You are designing the face half of a robot's head, the part a collector looks at first. Datum: middle of the chin's underside, x across, y toward the face, z up. The crown must finish at z 35.7, which sets the robot's height.

A collar 25.7 × 20 sits under the chin, centred. Its two tongues, 4 wide, come up at x ±5, y 3 and fold outward over your sheet; they need a window 10 × 5.5.

A back shell follows your outline 0.28 inside it and runs forward to y −1.5. It can be slotted for your fastening. A round ear, 12.8 across, sits on each cheek at z 18, y 0, and holds by 2 mm tabs at its top, front and bottom, on a radius of 6.2.

The face is printed. The robot may be lifted by its head, about 1 N. Yearly need: 16,000.

The face must be smooth for print and stiff enough to pick up, so I draw it from 0.25 mm DC01 in two hits, then pierce it.

It is 29.6 wide at the chin, wider than the collar, and leans out 1.2 degrees a side toward the brow. The crown is an arc of R46. The face is slightly domed at R160, because a truly flat drawn panel of this size would tend to buckle in and out. R2.8 round its edge eases the draw.

The rim ends at y −3, so the back shell slides 1.5 mm inside and the seam is lapped. That also puts all three ear tabs in this half, and the ears can be fixed before the head is closed. Four tabs, 3 wide, at z 5.5 and 27 run past the lap and tuck into the back shell. The chin has the 10 × 5.5 window, and each cheek three slots for its ear.

The part in CadQuery (millimetres):

```python
"""Head front. Its origin is the brief's datum, but here y runs up from the chin and z toward the face: the brief's z is y, and its y is z."""

from math import cos, radians, sin, tan
import cadquery as cq

TIN = 0.25
BEND = 0.2  # inside radius of its folds
SLIP = 0.03  # between walls that nest
TAB_W = 3
SLOT_SIDE, SLOT_END = 0.125, 0.15  # room round a tab in its slot
HEIGHT, CHIN_Z = 150, 114.3
CHIN_W, CHEEK_LEAN, CROWN_R, BROW_R, JAW_R = 29.6, 1.2, 46, 5, 3.4
HEAD_D, FACE_R, HEAD_EDGE_R = 25, 160, 2.8
SEAM_Y = -3
SEAM_TAB_RUN = 1.5
SEAM_TAB_HEIGHTS = (5.5, 27)
EAR_D = 12.8
EAR_HEIGHT = 18
EAR_TAB_W = 2
THROAT_W = 10
THROAT_D = 5.5
THROAT_Y = 3
HEAD_H = HEIGHT - CHIN_Z
Z = cq.Vector(0, 0, 1)


def tab(seat, width=TAB_W, grip=SEAM_TAB_RUN, reach=1, t=TIN, r=BEND, corner=0.5):
    """A tab that is folded over what lies within grip of its root."""
    root, out, over = seat
    return (
        cq.Workplane(cq.Plane(root, over, over.cross(out)))
        .moveTo(-t, 0)
        .lineTo(0, 0)
        .lineTo(0, grip - r)
        .tangentArcPoint((r, r))
        .line(reach, 0)
        .line(0, t)
        .line(-reach, 0)
        .tangentArcPoint((-r - t, -r - t))
        .close()
        .extrude(width / 2, both=True)
        .edges("|Z")
        .filter(lambda e: abs(e.Length() - t) < 1e-4)
        .fillet(corner)
    )


def both_sides(half):
    return [*half, *((-x, y) for x, y in reversed(half) if x)]


def cheek(side, height, inset=0):
    """A point on the side of the head, and the way out there."""
    out = cq.Vector(side * cos(radians(CHEEK_LEAN)), -sin(radians(CHEEK_LEAN)), 0)
    return cq.Vector(side * (CHIN_W / 2 + height * tan(radians(CHEEK_LEAN))), height, 0) - out * inset, out


def head_form(inset, rim):
    chin = cheek(1, inset * (1 - sin(radians(CHEEK_LEAN))), inset)[0]
    top = cheek(1, HEAD_H + 1, inset)[0]
    outline = both_sides([(chin.x, chin.y), (top.x, top.y)])
    plan = (
        cq.Sketch()
        .polygon([*outline, outline[0]])
        .push([(0, HEAD_H - CROWN_R)])
        .circle(CROWN_R - inset, mode="i")
        .reset()
        .vertices(">Y")
        .fillet(BROW_R - inset)
        .reset()
        .vertices("<Y")
        .fillet(JAW_R - inset)
        .reset()
    )
    face = cq.Workplane("YZ", origin=(0, HEAD_H / 2, HEAD_D / 2 - FACE_R)).sphere(FACE_R - inset)
    return (
        cq.Workplane("XY", origin=(0, 0, rim))
        .placeSketch(plan)
        .extrude(HEAD_D)
        .intersect(face)
        .faces("%SPHERE")
        .edges()
        .fillet(HEAD_EDGE_R - inset)
    )


def ear_slots(side):
    """The room for the tabs of an ear in the side of the head."""
    point, out = cheek(side, EAR_HEIGHT)
    return (
        cq.Workplane(cq.Plane(point, Z.cross(out), out))
        .polarArray(EAR_D / 2 - SLIP - TIN / 2, 0, 180, 3)
        .rect(TIN + 2 * SLOT_SIDE, EAR_TAB_W + 2 * SLOT_END)
        .extrude(2 * TIN, both=True)
    )


SEAM_SEATS = [(point + Z * SEAM_Y, Z * -1, out * -1) for point, out in (cheek(s, h, TIN) for s in (-1, 1) for h in SEAM_TAB_HEIGHTS)]

shell = head_form(0, SEAM_Y).cut(head_form(TIN, SEAM_Y))
for seat in SEAM_SEATS:
    shell = shell.union(tab(seat))

throat = cq.Workplane("XY", origin=(0, 0, THROAT_Y)).box(THROAT_W, 4 * TIN, THROAT_D)
shell = shell.cut(throat)
for side in (-1, 1):
    shell = shell.cut(ear_slots(side))

result = shell
```
